- Two of these hold a sealed motor, shaft down, behind the front frame of an underwater vehicle. It drives a propeller both ways.
- Datum: motor axis, at mid-height of the grip.
- Motor: barrel 44 mm across and 16 mm high. Below it is a 47 mm collar. Just above it the lead leaves sideways, so nothing can be slid on from that end.
- Frame: flat faces 30 mm ahead of the axis, with M4 threads 34 and 44 mm to each side, at mid-height. Screws come from behind, with 7.6 mm washers.
- Thrust 3 N up or down, torque 0.03 N m; motor and propeller weigh about 0.15 kg.
- Always wet, fresh or salt. Four a year.

The lead blocks one end and the collar the other, so the grip must close from the sides. Two identical PETG halves do that, one turned over to face the other.

Each is a half ring with a 6 mm wall, 16 mm high to fill the barrel's free length. The collar then bears on its underside and takes upward thrust directly; weight and downward thrust, about 4.5 N, rely on friction, as does the small torque.

A 2 mm gap between the halves leaves room to squeeze. The feet, 6 mm thick and reaching 50 mm out, hold the front; an ear behind takes one M4 pinch bolt, 33 mm from the axis. The ring's 28 mm outer radius leaves the nearer washer room to sit flat.

It prints with the bore upright, so the jaw flexes along the layers instead of peeling them apart. Small chamfers ease the bore's edges over the barrel.

The part in FreeCAD (millimetres):

```python
"""Motor jaw."""

import math

import FreeCAD as App
import Part
from FreeCAD import Vector

FRAME_T = 30
EDGE = 0.5
NOSE_L = 27.5
COLLAR_L = 11
BARREL_D, CARTRIDGE_L = 44, 54.5
HEAVE_Y = 60
JAW_H = CARTRIDGE_L - NOSE_L - COLLAR_L
JAW_WALL, JAW_FOOT_W, JAW_SCREWS, JAW_EAR_W, JAW_BOLT_AT, JAW_GAP = 6, 50, (34, 44), 9, 33, 2
CLEAR = {3: 3.4, 3.5: 4, 4: 4.5, 6: 6.6}

foot = FRAME_T - HEAVE_Y
bore_r = BARREL_D / 2
outer_r = bore_r + JAW_WALL
split_x = JAW_GAP / 2
bore_y = math.sqrt(bore_r**2 - split_x**2)
ear_y = math.sqrt(outer_r**2 - JAW_EAR_W**2)
z0 = -JAW_H / 2

ear = Part.makePolygon([
    Vector(split_x, bore_y, z0),
    Vector(split_x, JAW_BOLT_AT + JAW_WALL, z0),
    Vector(JAW_EAR_W, JAW_BOLT_AT + JAW_WALL, z0),
    Vector(JAW_EAR_W, ear_y, z0),
])
back = Part.Arc(
    Vector(JAW_EAR_W, ear_y, z0),
    Vector(outer_r * math.cos(math.radians(45)), outer_r * math.sin(math.radians(45)), z0),
    Vector(outer_r, 0, z0),
).toShape()
base = Part.makePolygon([
    Vector(outer_r, 0, z0),
    Vector(outer_r, foot + JAW_WALL, z0),
    Vector(JAW_FOOT_W, foot + JAW_WALL, z0),
    Vector(JAW_FOOT_W, foot, z0),
    Vector(split_x, foot, z0),
    Vector(split_x, -bore_y, z0),
])
bore = Part.Arc(
    Vector(split_x, -bore_y, z0),
    Vector(bore_r, 0, z0),
    Vector(split_x, bore_y, z0),
).toShape()

profile = Part.Wire(ear.Edges + [back] + base.Edges + [bore])
jaw = Part.Face(profile).extrude(Vector(0, 0, JAW_H))

bore_edges = [e for e in jaw.Edges
              if isinstance(e.Curve, Part.Circle) and abs(e.Curve.Radius - BARREL_D / 2) < 0.01]
jaw = jaw.makeChamfer(EDGE, bore_edges)

holes = [Part.makeCylinder(CLEAR[4] / 2, JAW_WALL + 2, Vector(x, foot - 1, 0), Vector(0, 1, 0))
         for x in JAW_SCREWS]
holes.append(Part.makeCylinder(CLEAR[4] / 2, JAW_EAR_W + 2, Vector(-1, JAW_BOLT_AT, 0), Vector(1, 0, 0)))
jaw = jaw.cut(holes)

result = jaw
Part.show(result)
```
